In this holding brake, springs push a plate onto a friction disc and an electromagnet pulls it back. Design that plate.

Datum is the magnet's pole face and the axis. The magnet is 77 across, with its coil groove between radius 22.5 and 31.5. Six springs, 7 across and 83 N each, press on the plate on radius 16.25. The disc's lining bears on the other face between 52 and 62 diameter. Three spacers, 7 across, stand on radius 35 at 120°; they must keep the plate from turning while it slides 0.2 mm, or 0.3 when worn. A circlip on the shaft, 21.5 across, turns in the middle.

Hot and on 21.6 V, the magnet pulls 780 N across the new gap of 0.2. The plate takes half the brake's torque, about 6 N m. Radius is limited to 39, thickness to 5. 10,000 a year.

The plate closes the magnet's circuit, so it is soft S235, as wide as the magnet: 77. The flux crosses from the inner pole to the outer through a ring section of 2π × 22.5 × 4.5 = 636 mm². At a pull of 780 N that is about 1.6 T by estimate, close to what the steel carries well, which sets the thickness of 4.5.

It is blanked, then ground on both faces: one must meet the poles, the other the lining.

Three notches open to the rim fit round the spacers with 0.12 of play. They stop rotation, at about 57 N each, and leave the stroke free. Closed holes there would break through the rim, since they would reach radius 38.56 on a plate of 38.5. The notches' corners at the rim are rounded to 1.5.

The hole is 23: it clears the circlip and still leaves metal under the whole of each spring.

The model, in build123d:

```python
"""Armature. z = 0 is its face on the lining; z counts toward the magnet, whose pole face is at 4.7 while the new brake is closed."""

import math
from build123d import *

BRAKE_D = 77
BRAKE_SCREW_R = 35
ARMATURE_T = 4.5
ARMATURE_HOLE = 23
NOTCH_PLAY = 0.12
SPACER_D = 7
UP = (Align.CENTER, Align.CENTER, Align.MIN)


def polar(radius, degrees):
    return radius * math.cos(math.radians(degrees)), radius * math.sin(math.radians(degrees))


def pattern(radius, count, first=0):
    return [polar(radius, first + 360 * k / count) for k in range(count)]


SPACERS = pattern(BRAKE_SCREW_R, 3)


def blended(outline, radius):
    """The outline with its inside corners rounded; a negative radius rounds the outside ones."""
    rim = outline.face().outer_wire().offset_2d(radius).offset_2d(-radius)
    face = Face(rim)
    return Sketch([face if face.normal_at().Z > 0 else -face])


notch = SPACER_D + NOTCH_PLAY
with BuildSketch() as flat:
    Circle(BRAKE_D / 2)
    with PolarLocations(BRAKE_SCREW_R - notch / 2, len(SPACERS)):
        SlotOverall(4 * notch, notch, align=(Align.MIN, Align.CENTER), mode=Mode.SUBTRACT)
with BuildPart() as plate:
    extrude(blended(flat.sketch, -1.5), amount=ARMATURE_T)
    Cylinder(ARMATURE_HOLE / 2, ARMATURE_T, align=UP, mode=Mode.SUBTRACT)

result = plate.part
```
